In a robot's lift, a flat cable and a hose hang in a loop between frame and carriage. This part holds the loop's fixed end out to the side of the frame's rear post.

Sizes in mm; x = 0 and z = 0 is the middle of the cable clamp, y = 0 the face it lies on.
- Cable clamp: 38 × 12, with two M3 screws at x = ±16.
- Rear post: its front face is at y = 10 and its edge at x = 42. Two countersunk M3 screws come through it from behind at x = 47.5, z = ±5.
- Hose clip: one M3 screw at x = 36, on the face y = 0.
- Cover: inside wall at x = −25.5.
- Load: under 5 N from the loop, reversing with each stroke.
- Quantity: 100 a year.

Post and clamp face are 10 mm apart, so a plain bar 10 mm thick joins them with no spacer or bend. I mill it from 6061-T6, 71 mm long and 18 mm high. It runs from x = −19, flush with the clamp's end and 6.5 mm inside the cover, to x = 52, which gives 10 mm of overlap on the post.

A 5 N pull at the clamp acts 47.5 mm from the post's screws. With the screws 10 mm apart that is about 24 N on each, so two M3 are enough, and they also stop the bar from turning.

All five threads go right through the 10 mm. They can be drilled and tapped from one side in one holding, and no blind holes are left to trap chips or wash water.

The model, in FreeCAD:

```python
"""Loop bar."""

import FreeCAD as App
import Part
from FreeCAD import Vector

BACK = Vector(0, 1, 0)
BOTH = (-1, 1)
DECK_Z = 153
VACUUM_INLET_AT = Vector(-60, 55.5, DECK_Z)
CLIP_REACH = 9
LOOP_X = -87
LOOP_H = 18
LOOP_BAR_T = 10
LOOP_BAR_END = -35
LOOP_BAR_EDGE = 4.5
LOOP_SPAN = 10
GRIP_L = 38
GRIP_HOLES = 32
SCREW_M = 3

# x and z of the tapped holes, which all go through the bar along y
FIXED_GRIP_SCREWS = [(side * GRIP_HOLES / 2, 0) for side in BOTH]
LOOP_BAR_SCREWS = [(LOOP_BAR_END - LOOP_BAR_EDGE - LOOP_X, side * LOOP_SPAN / 2) for side in BOTH]
LOOP_CLIP_SCREW = [(VACUUM_INLET_AT.x + CLIP_REACH - LOOP_X, 0)]

bar = Part.makeBox(LOOP_BAR_END - LOOP_X + GRIP_L / 2, LOOP_BAR_T, LOOP_H,
                   Vector(-GRIP_L / 2, 0, -LOOP_H / 2))
holes = [Part.makeCylinder(SCREW_M / 2, LOOP_BAR_T + 2, Vector(x, -1, z), BACK)
         for x, z in FIXED_GRIP_SCREWS + LOOP_BAR_SCREWS + LOOP_CLIP_SCREW]

result = bar.cut(holes)
Part.show(result)
```
